A depth camera at the back of a delivery robot looks out through a slot in the painted plastic shell, and this part closes the slot against rain while letting the camera see. The seat is a recess 117 x 20 mm with fully round ends, 3.2 mm deep from the top of its bezel, round an opening of 110 x 13 mm. It gets rain, sun, washing and the odd finger but carries no load, and the operator will replace scratched ones; production is 200 a year.

The camera needs a flat, clear pane with no distortion, so it is cut by laser from cast sheet instead of being formed. Acrylic stands sun and rain well, and a smoked tint hides the camera from the street while still letting it see.

The outline follows the recess with 0.5 mm of play all round: 116 x 19 mm, with ends of 9.5 mm radius. That leaves a ledge about 3 mm wide round the opening for the adhesive, which also makes the seal. At 2 mm thick the pane lies 1.2 mm below the top of the bezel, so the bezel takes the scrapes first. It has no holes or steps, so a scratched pane is cheap to replace.

CAD program (OpenSCAD, mm):

```openscad
// Rear window.

$fn = 96;

slot_size = [117, 20];

// A rectangle with round corners; with a radius of half its width, a slot or a circle.
module rounded(size, radius) {
    hull()
        for (x = [-1, 1], y = [-1, 1])
            translate([x * (size[0] / 2 - radius), y * (size[1] / 2 - radius)])
                circle(radius);
}

size = [slot_size[0] - 1, slot_size[1] - 1];
radius = (slot_size[1] - 1) / 2;
thickness = 2;

linear_extrude(thickness)
    rounded(size, radius);
```
